- Job: close the electronics end of a robot joint that people work beside, and come off for service.
- Datum: the crossing of joint axis and side port, heights along the joint axis
- The housing's rim is 116 mm across and lies in a plane tilted 14°, 46 mm up at the axis and highest over the port.
- A foam gasket on the rim is to be squeezed to 1.35 mm.
- Four posts with M3 threads, 6 mm deep, end at 57 mm, on a 103 mm circle at 45°, 135°, 225° and 315° from the port.
- Wires inside loop up to 65 mm.
- Top at most 80 mm up
- Knocks, dust and splashes; IP54
- 18,000 a year

PC-ABS takes knocks, and at 18,000 a year a mould pays. The mould parts along the sloping rim, so the cup needs no slides. Its sides have 1.5° of draft and its walls are 2.2 mm.

The top is at 70 mm, which leaves 67.8 mm inside, clear of the wires. An 8 mm radius rounds its edge for people nearby.

Four towers reach down to the posts at 57 mm. The posts stop the cap, so the screws can't crush the gasket: its rebate always ends 1.35 mm above the rim, and the lip outside it stays 0.6 mm clear. The screw heads sit at 64 mm in recesses 6 mm deep that open to the side, so that nothing stands proud. A bead runs round the rim.

CAD program (build123d, mm):

```python
"""Large cap."""

import math
from types import SimpleNamespace
from build123d import *

B6705 = (25, 32, 4)
B6805 = (25, 37, 7)
B6806 = (30, 42, 7)
LARGE = SimpleNamespace(
    name="Large", r=58, wall=4, end=-63, port=68.5, port_floor=-25, rim=46, slope=14,
    cap_top=70, cap_r=57.5, cap_edge=8, cap_wall=2.2, bead_r=60.8,
    cap_circle=51.5, cap_post=57, cap_seat=64, cap_posts={45: 12, 135: 25, 225: 25, 315: 12}, cap_ribs={},
    # size 25 strain wave gear
    gear_r=55, gear_circle=51, gear_screws=12, screw=4, hat=3, gear_face=-46, flex_r=31.5,
    spline_r=42.5, spline_face=-56, output_circle=37, output_seat=-62.5, seal=(90, 112, 7), inner_seal=(35, 42, 4),
    # motor and shafts
    stator_r=38, stator_bore=27.5, stack=(-16.5, 3.5), winding=4.5, rotor_bore=20, motor_top=10, deck=14,
    front=B6805, rear=B6806, tail=B6705, shaft_bore=10.75, tube_r=10, tube_bore=8, tube_seat=12, tube_press=0.025, tube_boss=14, nose=-74,
    # brake, encoders and board
    shim=(25, 35), wave=0.45, preload=(31, 36.6, 0.3), lock_grip=4, star_arm=(7, 2.5), star_blend=5,
    pin_at=30, pin_head=10, bush=(5, 8, 8), spring_d=9.2, spring_wire=0.4, code_ring=(28.5, 44.5),
    post_circle=42, dowel_circle=33, board_r=46.5, board_notch=(37, 20), grommet=(14, 10), tie=30,
)
GASKET_GAP = 1.35
CAP_GAP = 0.6
BEAD_HEIGHT = 4
CAP_DRAFT = 1.5
CAP_RECESS = 7.5
UP = (Align.CENTER, Align.CENTER, Align.MIN)


def polar(r, angle, z=0):
    return Vector(r * math.cos(math.radians(angle)), r * math.sin(math.radians(angle)), z)


def rd(r, z, radius):
    """A rounded corner of a section."""
    return r, z, fillet, radius


def half_section(corners, plane=Plane.XZ):
    """The sketch of a turned piece, from its corners (radius, place along the axis)."""
    with BuildSketch(plane) as sketch:
        with BuildLine():
            Polyline([c[:2] for c in corners], close=True)
        make_face()
        for r, z, finish, size in (c for c in corners if len(c) > 2):
            finish(sketch.vertices().sort_by_distance((r, z, 0))[0], size)
    return sketch.sketch


def rim_plane(m, lift=0):
    """The sloping plane between housing and cap."""
    return Plane(Pos(0, 0, m.rim) * Rot(0, -m.slope, 0)).offset(lift)


def cap_body(m, inset=0):
    """The cap's drafted cup before its rim is sloped."""
    r, top = m.cap_r - inset, m.cap_top - inset
    with BuildPart() as body:
        revolve(half_section([(0, 0), (r + top * math.tan(math.radians(CAP_DRAFT)), 0), rd(r, top, m.cap_edge - inset), (0, top)]), Axis.Z)
    return body.part


def cap_outside(m):
    """The cap as a solid, with its bead and screw recesses; this one has no ribs."""
    rim, stretch = rim_plane(m, CAP_GAP), 1 / math.cos(math.radians(m.slope))
    with BuildPart() as outside:
        add(cap_body(m))
        for angle, top in m.cap_ribs.items():
            for z, r in ((0, 1.3), (top, 0.8)):
                with BuildSketch(Plane.XY.offset(z)), PolarLocations(m.cap_r + (m.cap_top - z) * math.tan(math.radians(CAP_DRAFT)) - 0.3, 1, angle, rotate=False):
                    Circle(r)
            loft()
        split(bisect_by=rim)
        for rise, r in ((0, m.bead_r), (BEAD_HEIGHT - 1.5, m.bead_r - 0.05), (BEAD_HEIGHT - 0.5, m.bead_r - 0.7), (BEAD_HEIGHT + 1, m.cap_r - 3)):
            with BuildSketch(Plane((0, 0, m.rim + CAP_GAP * stretch + rise), rim.x_dir, rim.z_dir)):
                Ellipse(r * stretch, r)
        loft(ruled=True)
        with BuildSketch(Plane.XY.offset(m.cap_seat)):
            with PolarLocations(m.cap_circle + 5, len(m.cap_posts), min(m.cap_posts)):
                SlotCenterToCenter(10, CAP_RECESS - 0.5)
        extrude(amount=8, taper=-3, mode=Mode.SUBTRACT)
    return outside.part


def cap_inside(m):
    """The room under the cap, round the screws' seats and towers."""
    with BuildPart() as inside:
        add(cap_body(m, m.cap_wall))
        with BuildSketch(rim_plane(m, GASKET_GAP)):  # rebate for the gasket
            Ellipse((m.r + 0.3) / math.cos(math.radians(m.slope)), m.r + 0.3)
        extrude(amount=2, dir=(0, 0, -1))
        with BuildSketch(Plane.XY.offset(m.cap_seat - 2)):
            with PolarLocations(m.cap_circle + 5, len(m.cap_posts), min(m.cap_posts)):
                SlotCenterToCenter(10, CAP_RECESS + 2.5)
        extrude(amount=10, taper=-3, mode=Mode.SUBTRACT)
        if m.cap_post < m.cap_seat - 2:
            with Locations([polar(m.cap_circle, a, m.cap_post) for a in m.cap_posts]):
                Cone(2.8, 3, m.cap_seat - m.cap_post, align=UP, mode=Mode.SUBTRACT)
    return inside.part


def cap_holes(m):
    with BuildPart() as holes:
        with Locations([polar(m.cap_circle, a, m.cap_post) for a in m.cap_posts]):
            Cone(1.7, 1.6, m.cap_seat - m.cap_post, align=UP)
    return holes.part


m = LARGE

with BuildPart() as cap:
    add(cap_outside(m))
    add(cap_inside(m), mode=Mode.SUBTRACT)
    add(cap_holes(m), mode=Mode.SUBTRACT)

result = cap.part
```
